Front half of a bottle-top burette's housing.
- Datum: cylinder axis; heights (h) from the lower edge.
- Gear frame: screw faces at x ±23, h 116, 7.5 ahead of the axis.
- Circuit board: screw points at ±24.5, h 131 and ±10.5, h 191.6, 8.2 ahead.
- Rear shell: meets 7 behind the axis above h 60 and snaps on. The 5 mm wheel shaft crosses there at h 106; 50 mm handwheels start at x ±34. Its roof has an upright oval notch, 44.4 × 32.4, centred over the shaft.
- Arm holder: 22.8 wide, top at h 35.4. The housing lowers over it and keeps it down when the outlet is pushed with 10 N.
- Label: 59.6 × 95.5 × 0.5, foot 41.7 ahead at h 103.3, leaning back 12 degrees, with a display at h 172 and two 10 × 16.8 oval keys at ±9.3, h 140.6.
- Cylinder window: 34 × 37, centred at h 65.5.
- Top key's seal: 44 × 32 oval, centred over the wheel shaft at h 203, sloping 7 degrees forward.
- Wiped; splashes of dilute acid, base and alcohol must not reach the electronics.
- 10,000 a year.

This shell locates many parts, so it is one ASA moulding with a 2.4 mm wall, drawn forward from the seam. ASA takes the wiping and keeps its colour in a bright lab.

- **Fixing:** six 5.8 mm bosses run back from the front wall to the frame and board. Their 2.45 mm holes take 2.9 mm tapping screws.
- **Nose:** its recess is open below, so the housing drops over the arm holder. It leaves 0.15 mm at each side and above, and that ceiling stops the holder lifting.
- **Seam:** a lip 2 mm long and about 1 mm thick goes inside the rear shell round the electronics, to turn splashes away. Four side openings take the rear shell's hooks; the handwheels hide them.
- **Front:** the label lies flush in a 0.5 mm recess. Each key has a short tunnel that guides it. The tunnels don't seal: the 0.2 mm gap round each key lets splashes into the space where the switches and board stand. So the label's designer is asked for a formed 0.3 mm TPU cover over both keys, 38 × 27 mm, glued to the label for 3 mm all round. The tunnels stand 1 mm proud of the label and the keys 1.4 mm, and the cover is formed to clear both.
- **Top:** the whole oval pad belongs to this shell, though half of it lies behind the seam. The seal then sits on one unbroken face. Its three holes lie across the mould's pull, so they are drilled in a jig. The pad's edge is upright, straight down from the rim of the face. Square to the sloping face, its foot would reach 16.37 mm behind the shaft and run 0.17 mm into the rear shell, whose notch ends at 16.2 mm; upright, it leaves at least 0.2 mm all round. That slit alone would let splashes through the roof to the electronics. So the lowest 1.2 mm of the edge is set back another 0.5 mm and carries a glued strip of closed-cell EPDM foam, 1 mm thick and 1.2 mm high, running round the back from the seam's lip on one side to the lip on the other. The notch squeezes it to 0.7 mm at the sides and 0.8 mm at the back. At the back the rear shell's roof stands only about 1.2 mm above the pad's underside; a higher strip would be left bare there for the cloth to catch.

CAD program (CadQuery, mm):

```python
"""Front shell."""

from math import cos, radians, sin, tan
import cadquery as cq

DRAFT = 0.7
SLOPE = tan(radians(DRAFT))
EAR_SCREWS = [(-23, 116), (23, 116)]
EAR_Y = -7.5
PILOT = 2.3
BOSS = 5.8
SEAM = 7
AXLE_H = 106
SHAFT_D = 5
WHEEL_D = 50
WHEEL_X = 34
WALL, TOP = 2.4, 203
# height, half width, front, fullness
SHELL = [(-3, 26.3, -27.2, 0.57), (21, 28.5, -30.5, 0.57), (44, 30.3, -34, 0.58), (67, 31.4, -37.3, 0.58), (90, 32.1, -40.6, 0.58),
         (113, 32.6, -42.6, 0.62), (136, 33, -42.6, 0.72), (158, 33.5, -42, 0.82), (180, 33.9, -41, 0.9), (TOP, 34, -40, 0.92)]
ROOF = 7  # fall of the top, to the front
FACE = cq.Plane((0, -42, 102), (1, 0, 0), (0, -cos(radians(12)), sin(radians(12))))
CROWN = cq.Plane((0, SEAM, TOP), (1, 0, 0), (0, -sin(radians(ROOF)), cos(radians(ROOF))))
PANEL_T, PANEL_EDGE = 0.5, [(0, 1.3), (5.5, 3.7), (11.3, 12), (20, 34), (25.4, 54), (27.8, 66), (29.4, 78), (29.8, 87), (29, 92), (25.5, 95), (14, 96.5), (0, 96.8)]
LCD_V = 72.2
LCD_WINDOW = (39, 22)
KEY_SPOTS = [(-9.3, 140.6), (9.3, 140.6)]
KEY_OVAL = (4.9, 8.3)
KEY_BACK = -28
CROWN_OVAL = (22, 16)
STRIP_DEPTH, STRIP_H = 0.5, 1.2  # set-back in the crown's edge, for a glued foam strip 1 thick
PEG_X = 16.5
PEG_D = 2.5
STEM_D = 3.4
CROWN_HOLES = [(0, STEM_D + 0.3), (-PEG_X, PEG_D), (PEG_X, PEG_D)]
WINDOW = (34, 37, 65.5, -27)  # width, height, middle, where the clips catch
HOOKS_H = (AXLE_H - 14, AXLE_H + 14)
HOOK_X = WHEEL_X - 0.5 - WALL
LAP, LAP_LOW = 2, 134  # the front shell's lip under the rear shell, round the electronics
BOARD_Y = -6.6
BOARD_T = 1.6
BOARD_SCREWS = [(x * s, h) for x, h in ((24.5, 131), (10.5, 191.6)) for s in (-1, 1)]
ARM_ROOT, ARM_WALL, ARM_TOP, ARM_HALF = -34, 2, 37.5, 13.5


def post(d, at, start, draft):
    """A round post from y = start to the front, d at its start and narrowing by its draft."""
    length = start + 45
    end_r = d / 2 - length * tan(radians(draft))
    return cq.Workplane(obj=cq.Solid.makeCone(d / 2, end_r, length, cq.Vector(at[0], start, at[1]), cq.Vector(0, -1, 0)))


def seam_y(h):
    return SEAM - max(60 - h, 0) ** 2 / 720


def beyond_seam():
    """All that lies behind the seam between the shells."""
    low, knee = (seam_y(-60), -60), (SEAM, 60)
    return (
        cq.Workplane("YZ", origin=(-100, 0, 0))
        .moveTo(*low)
        .bezier([(SEAM, 0), knee], includeCurrent=True)
        .lineTo(SEAM, 300)
        .lineTo(100, 300)
        .lineTo(100, -60)
        .close()
        .extrude(200)
    )


def beyond_face(offset):
    """All that lies in front of the panel's flat, moved out by the offset."""
    return cq.Workplane(FACE).workplane(offset=offset).rect(400, 400).extrude(100)


def skin(wall):
    """The front half of the housing, wall inside its surface, running 1 past the seam."""
    wires = []
    for h, half, front, k in SHELL:
        y0, fall = seam_y(h) + 1, tan(radians(ROOF)) * (max(h, 0) / TOP) ** 2
        w, d = half - wall, y0 - front - wall

        def spot(u, v):
            return cq.Vector(u, y0 - v, h - wall * (h == TOP) - fall * (v - 1))

        arcs = [
            cq.Edge.makeBezier([spot(s * w, 0), spot(s * (w - 0.025 * k * d), k * d), spot(s * k * w, d), spot(0, d)])
            for s in (1, -1)
        ]
        wires.append(cq.Wire.assembleEdges([*arcs, cq.Edge.makeLine(spot(-w, 0), spot(w, 0))]))
    body = cq.Solid.makeLoft(wires)
    rim = [e for e in body.faces(">Z").Edges() if abs(e.Center().x) > 1]
    return cq.Workplane(obj=body.fillet(8 - wall, rim))


def hull(wall):
    """The skin with the hubs under the wheels and the flat for the panel."""
    r = WHEEL_D / 2 - 0.3 - wall
    hub = [(0, -wall), (r, -wall), (r + 0.6, -wall - 2), (r + 3.4, -wall - 7), (r + 3.4, -20), (0, -20)]
    body = skin(wall).cut(beyond_face(-wall))
    for s in (-1, 1):
        # local y is the hub's axis, leaning by the draft
        plane = cq.Plane((s * (WHEEL_X - 0.5), SEAM, AXLE_H), (0, 0, 1), (SLOPE, s, 0))
        body = body.union(cq.Workplane(plane).polyline(hub).close().revolve(360, (0, 0), (0, 1)))
    return body


def pane_outline(grow):
    """Cutter for a window, grown on all sides."""
    w, h, middle, _ = WINDOW
    return (
        cq.Workplane("XZ", origin=(0, -15, middle))
        .rect(w + 2 * grow, h + 2 * grow)
        .extrude(35)
        .edges("|Y")
        .fillet(3 + grow)
    )


def arch(half, low, top, r):
    """A rectangle with its upper corners rounded."""
    return (
        cq.Sketch()
        .push([(0, (low + top) / 2)])
        .rect(2 * half, top - low)
        .reset()
        .vertices(">Y")
        .fillet(r)
        .reset()
    )


def arm_section(flare=0):
    """The arm's outline at its root."""
    return arch(ARM_HALF + flare, 0.5 - flare, ARM_TOP + flare, 6).vertices("<Y").fillet(2.5).reset()


def nose_opening():
    """Cutter for the recess that comes down over the arm's holder; it is open below, so that the head lifts off."""
    half, top = ARM_HALF - ARM_WALL + 0.05, ARM_TOP - ARM_WALL + 0.05
    return (
        cq.Workplane("XZ", origin=(0, ARM_ROOT, 0))
        .placeSketch(
            arch(half, -5, top, 4),
            arch(half + 0.2, -5, top + 0.2, 4).moved(cq.Location((0, 0, -16))),
        )
        .loft(ruled=True)
    )


def panel_outline(grow):
    """Points round the panel's edge, grown on all sides."""
    points = [*PANEL_EDGE, *((-u, v) for u, v in PANEL_EDGE[-2:0:-1])]
    edge = cq.Edge.makeSpline([cq.Vector(u, v, 0) for u, v in points], periodic=True)
    return [edge.positionAt(k / 72) + edge.tangentAt(k / 72).cross(cq.Vector(0, 0, 1)) * grow for k in range(72)]


def key_oval(at, grow, start, end):
    """An elliptic post from y = start to end, narrowing by the draft."""
    a, b = (half + grow for half in KEY_OVAL)
    e = abs(end - start) * SLOPE
    return (
        cq.Workplane("XZ", origin=(at[0], start, at[1]))
        .ellipse(a, b)
        .workplane(offset=start - end)
        .ellipse(a - e, b - e)
        .loft(ruled=True)
    )


def lap(wall, start, end):
    """The housing's section at the top of the seam, wall inside its surface, drawn out from y = start to end."""
    corners = [(-50, LAP_LOW - wall), (50, LAP_LOW - wall), (50, 250), (-50, 250)]
    sheet = cq.Face.makeFromWires(cq.Wire.makePolygon([cq.Vector(x, SEAM, z) for x, z in corners], close=True))
    section = skin(wall).val().intersect(sheet).Faces()[0].moved(cq.Location((0, start - SEAM, 0)))
    return cq.Workplane(obj=cq.Solid.extrudeLinear(section, cq.Vector(0, end - start, 0)))


def crown_post(less):
    """An upright post under the rim of the crown's sloping face, less inside it."""
    a, b = CROWN_OVAL
    return cq.Workplane("XY", origin=(0, SEAM, TOP - 6)).ellipse(a - less, b * cos(radians(ROOF)) - less).extrude(12)


part = hull(0).cut(hull(WALL))
inner = skin(WALL * 0.7)

# the ribs that the window's clips catch behind
_, window_h, middle, catch = WINDOW
for s in (-1, 1):
    edge = middle + s * (window_h / 2 - 1.2)
    rib = (
        cq.Workplane("XZ", origin=(0, catch - 12, edge + s * 0.9))
        .rect(10, 1.8)
        .workplane(offset=-12)
        .rect(10 - 24 * SLOPE, 1.8 - 24 * SLOPE)
        .loft(ruled=True)
    )
    part = part.union(rib.intersect(inner))

# the window and its rebate, the seam and the axle
part = part.cut(pane_outline(-1.2))
part = part.cut(pane_outline(0.1).cut(skin(WALL / 2)))
part = part.cut(beyond_seam())
part = part.cut(cq.Workplane("YZ", origin=(-40, SEAM, AXLE_H)).circle((SHAFT_D + 1) / 2).extrude(80))

# nose over the arm
nose = (
    cq.Workplane("XZ", origin=(0, ARM_ROOT, 0))
    .placeSketch(arm_section(), arm_section(2.4).moved(cq.Location((0, 0, -16))))
    .loft(ruled=True)
)
part = part.union(nose.cut(inner)).cut(nose_opening())

part = part.union(lap(WALL / 2 + 0.05, SEAM - 0.2, SEAM + LAP).cut(lap(WALL - 0.1, SEAM - 1, SEAM + LAP + 1)))

# underside
underside = cq.Plane((0, seam_y(0), 0), (1, 0, 0), (0, SLOPE, 1))
part = part.cut(cq.Workplane(underside).rect(400, 400).extrude(-50))

# crown: its edge is upright, to clear the rear shell's notch
rise = tan(radians(ROOF))
tongue = (
    cq.Workplane("YZ", origin=(-30, 0, 0))
    .polyline([(SEAM - 1, TOP - WALL), (30, TOP - WALL + 0.5), (30, TOP + (30 - SEAM) * rise), (SEAM - 1, TOP - rise)])
    .close()
    .extrude(60)
)
# the foam strip's set-back, along the underside from lip to lip
setback = (
    cq.Workplane("YZ", origin=(-30, 0, 0))
    .polyline([(SEAM + LAP, TOP - WALL - 1), (30, TOP - WALL - 1), (30, TOP - WALL + 0.5 + STRIP_H), (SEAM + LAP, TOP - WALL + 0.06 + STRIP_H)])
    .close()
    .extrude(60)
    .cut(crown_post(STRIP_DEPTH))
)
part = part.union(crown_post(0).intersect(tongue).cut(setback))
for x, d in CROWN_HOLES:
    part = part.cut(cq.Workplane(CROWN).workplane(offset=-4.5).center(x, 0).circle(d / 2).extrude(5.5))

# screw bosses
boss_limit, pilot_limit = hull(WALL * 0.7), hull(WALL + 0.5)
for at, y in [(at, BOARD_Y - BOARD_T) for at in BOARD_SCREWS] + [(at, EAR_Y) for at in EAR_SCREWS]:
    part = part.union(post(BOSS, at, y, -DRAFT).intersect(boss_limit))
    part = part.cut(post(PILOT + 0.15, at, y, 0.6).intersect(pilot_limit))

# panel
part = part.cut(
    cq.Workplane(FACE)
    .workplane(offset=-PANEL_T)
    .spline(panel_outline(0.15), periodic=True, makeWire=True)
    .extrude(2)
)

# keys
for at in KEY_SPOTS:
    part = part.union(key_oval(at, 1.55, -40, KEY_BACK).cut(beyond_face(1)))
    part = part.cut(key_oval(at, 0.3, KEY_BACK, -40))

# display
part = part.cut(
    cq.Workplane("XZ", origin=(0, -18, FACE.toWorldCoords((0, LCD_V, -1)).z))
    .rect(LCD_WINDOW[0] + 3, LCD_WINDOW[1] + 2.8)
    .extrude(15)
    .edges("|Y")
    .fillet(1.5)
)

# hook windows
part = part.cut(
    cq.Workplane("XZ", origin=(0, -2, 0))
    .pushPoints([(s * (HOOK_X - 1 + 60) / 2, h) for s in (-1, 1) for h in HOOKS_H])
    .rect(60 - (HOOK_X - 1), 6.6)
    .extrude(3.5)
)

result = part
```
